- This sheet, stacked 30 mm high, is the iron of a three-phase servo motor's stator.
- Rotor: eight poles, 88.4 mm across its magnets, each magnet covering 36°. It needs 0.8 mm of gap and puts about 0.9 T across it.
- Winding: 18 coils in two layers, each spanning two slots, wire 1.15 mm. Film 0.25 mm thick lines each slot.
- Frame: an aluminium bore of 158.00 mm, heated to 220 °C for fitting. The stack must still grip at 100 °C and hold 10.5 N m.
- A 3 mm pin in the frame, 77 mm from the axis and 50° from the middle of a slot, sets the stack's angle.
- The field alternates at 133 Hz at rated speed, 200 Hz at most.
- 3,000 motors a year; cost matters more than the last watt of loss.

At 133 Hz, 0.5 mm sheet is thin enough and needs only 60 pieces. A progressive die stamps M400-50A: at 180,000 sheets a year it pays for itself.

- The bore is 90, which leaves the 0.8 gap.
- The outside is 158.2, ground on the bonded stack. Of that 0.2 interference, a frame at 100 °C loses 158 × 9.4e-6 × 80 = 0.12, so 0.08 still grips.
- Eighteen teeth are 8 wide all the way from behind their tips to the slots' round bottoms, so the flux density stays even there. It is about 0.9 × 15.7 / 8 = 1.8 T: close to saturation, so peak torque needs a test.
- The slots end in a round bottom at R68, which the film follows without a sharp fold. About 11 of yoke remains.
- Mouths are 3 wide.
- The pin's notch is 3.4 wide and lies behind a tooth, away from the thin yoke over the slots.

The part in build123d (millimetres):

```python
"""Stator lamination."""

import math
from build123d import *

STATOR_D, STATOR_BORE = 158, 90
STATOR_GRIP = 0.2  # it goes into a housing at 220 C; 0.08 is left in a frame at 100 C, which carries the heat out and 300 N m
SHEET_T = 0.5
SLOTS = 18
SLOT_PITCH = 360 / SLOTS
TOOTH_W, SLOT_MOUTH, SLOT_X = 8, 3, (46.5, 68)
PIN_R = 77
PIN_ANGLE = 50
NOTCH_W = 3.4


def tan(angle):
    return math.tan(math.radians(angle))


def polar(r, angle, *z):
    return (r * math.cos(math.radians(angle)), r * math.sin(math.radians(angle)), *z)


def slot_half(x, inset=0):
    """Half the width of the slot along +x, between teeth of even width."""
    return x * tan(SLOT_PITCH / 2) - (TOOTH_W / 2 + inset) / math.cos(math.radians(SLOT_PITCH / 2))


SLOT_SINE = math.sin(math.radians(SLOT_PITCH / 2))
SLOT_R = (SLOT_X[1] * SLOT_SINE - TOOTH_W / 2) / (1 + SLOT_SINE)  # the round bottom that touches both teeth
MOUTH_X, SHOULDER_R = STATOR_BORE / 2 - 1.5, 0.3
LINER_X = SLOT_X[0] + SHOULDER_R  # where the liner's legs begin


def slot_section(x0, inset=0):
    """The pear-shaped slot from x0 to its bottom, drawn in from the iron by inset."""
    r = SLOT_R - inset
    x1 = SLOT_X[1] - SLOT_R - r * SLOT_SINE
    with BuildSketch(mode=Mode.PRIVATE) as section:
        with BuildLine():
            sides = Polyline((x1, slot_half(x1, inset)), (x0, slot_half(x0, inset)), (x0, -slot_half(x0, inset)), (x1, -slot_half(x1, inset)))
            ThreePointArc(sides @ 1, (SLOT_X[1] - inset, 0), sides @ 0)
        make_face()
    return section.sketch


with BuildSketch() as slot:
    add(slot_section(SLOT_X[0]))
    fillet(slot.vertices().group_by(Axis.X)[0], SHOULDER_R)
    with Locations((MOUTH_X, 0)):
        Rectangle(LINER_X - MOUTH_X, SLOT_MOUTH, align=(Align.MIN, Align.CENTER))
with BuildPart() as lamination:
    with BuildSketch():
        Circle((STATOR_D + STATOR_GRIP) / 2)
        Circle(STATOR_BORE / 2, mode=Mode.SUBTRACT)
        with PolarLocations(0, SLOTS):
            add(slot.sketch, mode=Mode.SUBTRACT)
        with Locations(polar(PIN_R + NOTCH_W / 2, PIN_ANGLE)):
            SlotCenterToCenter(NOTCH_W, NOTCH_W, rotation=PIN_ANGLE, mode=Mode.SUBTRACT)
    extrude(amount=SHEET_T)

result = lamination.part
```
